- One of two folding blades on a rotor that turns clockwise seen from above.
- Datum: z = 0 on the motor bell's top face; pivot 5.3 mm from the rotor axis.
- Pivot screw: shoulder 3.0 mm in diameter and 2.5 mm long, seated on the bell; head 5.6 x 1.0 mm. The blade must swing freely with the screw tight.
- Bell: 18.5 mm across. Its 2.0 mm shaft stands up to z = 3.8.
- Twin blade: pivot 10.6 mm away, on the far side of the shaft. Both swing 90° and lie parallel, pointing the same way, above the bell.
- Next rotor axis: 188.7 mm away.
- Duty: the pair lifts 51 g at 5,600 rpm with 5.5 mN m, and 100 g at 8,000 rpm.
- It strikes grass and twigs, and owners replace it.
- 240,000 a year.

Low power in hover asks for a large disc, so the tip runs at 73.6 mm radius: a 147 mm propeller, 41 mm clear of a neighbour of the same size. The lift figures are to be tested.

Glass-filled polypropylene is stiff enough to keep its pitch and tough enough for twigs. Injection moulding repeats the twisted section, which keeps pairs in balance.

Pitch falls from about 22° at a third of the radius to about 5° at the tip, as the air meets the blade faster there. The chord peaks near 17 mm. Thickness runs from 1.8 mm at the root to 1.0 mm, and the trailing edge keeps a 0.5 mm land so that the mould fills.

The eye is 2.35 mm thick under the screw head, against a 2.5 mm shoulder, so 0.15 mm stays free. Its bore is 3.12 mm. At 8,000 rpm, roughly 1.1 g at 36 mm pulls 28 N; over 11 mm² beside the bore that is 2.5 MPa.

The first 9 mm from the pivot stay above the bell, so the blade can fold. The pitched blades then overlap like slats.

The model, in CadQuery:

```python
"""Blade A. The pivot's axis is at x = y = 0 and the tip points to +x; the bell's top face, z = 0 in the brief, is at z = 74.5 here."""

import math
import cadquery as cq

BLADE_PIVOT = 5.3
BELL_TOP = 74.5
SHAFT_TOP = 78.3
BLADE = [(6.5, 2.6, 76.0, -2.6, 75.7, 1.8, 0.0), (10.5, 4.3, 76.6, -4.3, 75.5, 1.7, 0.1), (14.5, 5.8, 77.3, -5.9, 74.9, 1.5, 0.3), (19, 6.7, 78.1, -7.3, 73.0, 1.4, 0.5),
         (25, 7.1, 78.6, -8.6, 72.1, 1.3, 0.7), (33, 7.0, 78.3, -9.4, 72.3, 1.2, 0.7), (42, 6.5, 77.6, -9.6, 72.9, 1.1, 0.7), (52, 5.8, 77.1, -9.1, 73.8, 1.05, 0.6),
         (60, 4.8, 76.9, -8.0, 74.7, 1.0, 0.5), (66.5, 3.8, 77.1, -6.4, 75.7, 1.0, 0.3), (71, 3.0, 77.3, -4.8, 76.5, 1.0, 0.2), (73.6, 2.3, 77.4, -2.8, 77.0, 1.0, 0.1)]
FOIL = ((0, 0, 0), (0.01, 0.48, 0), (0.04, 0.8, 0), (0.12, 0.96, 0), (0.3, 1, 0), (0.55, 0.94, 0), (0.75, 0.78, 0.92), (0.87, 0.68, 0.91), (0.94, 0.6, 0.88), (0.975, 0, 0.74), (1, 0, 0.5))
EYE_D, EYE_Z, EYE_SEAT_Z = 7.8, (74.55, 77.7), 76.9
BLADE_SCREW_HEAD = (5.6, 1.0)
BLADE_SCREW_SHOULDER = (3.0, 2.5)
SIDES = (1, -1)


def post(d, start, end):
    """A round boss or hole of diameter d about the pivot's axis."""
    return cq.Workplane("XY", origin=(0, 0, start)).circle(d / 2).extrude(end - start)


def foil(lead, lead_z, trail, trail_z, thick, camber):
    """Middle line (y, z) and half thickness of a blade section, from its leading edge back."""
    return [(-lead - s * (trail - lead), lead_z + s * (trail_z - lead_z) + 4 * camber * s * (1 - s), max(share * thick, least) / 2) for s, share, least in FOIL]


def make_blade_a():
    sections, steps = [], [math.sqrt(s) for s, _, _ in FOIL]
    parameters = [*(1 - s for s in steps[::-1]), *(1 + s for s in steps[1:])]
    for radius, *row in BLADE:
        back, face = ([(y, z + way * half) for y, z, half in foil(*row)] for way in SIDES)
        section = (
            cq.Workplane("YZ", origin=(radius - BLADE_PIVOT, 0, 0))
            .spline([*back[::-1], *face[1:]], parameters=parameters)
            .close()
        )
        sections.append(section.val())
    eye = post(EYE_D, *EYE_Z).faces(">Z").edges().chamfer(0.3)
    return (
        cq.Workplane(obj=cq.Solid.makeLoft(sections))
        .union(eye)
        .cut(post(BLADE_SCREW_SHOULDER[0] + 0.12, BELL_TOP - 1, SHAFT_TOP))
        .cut(post(BLADE_SCREW_HEAD[0] + 0.25, EYE_SEAT_Z, SHAFT_TOP + 1))
    )


result = make_blade_a()
```
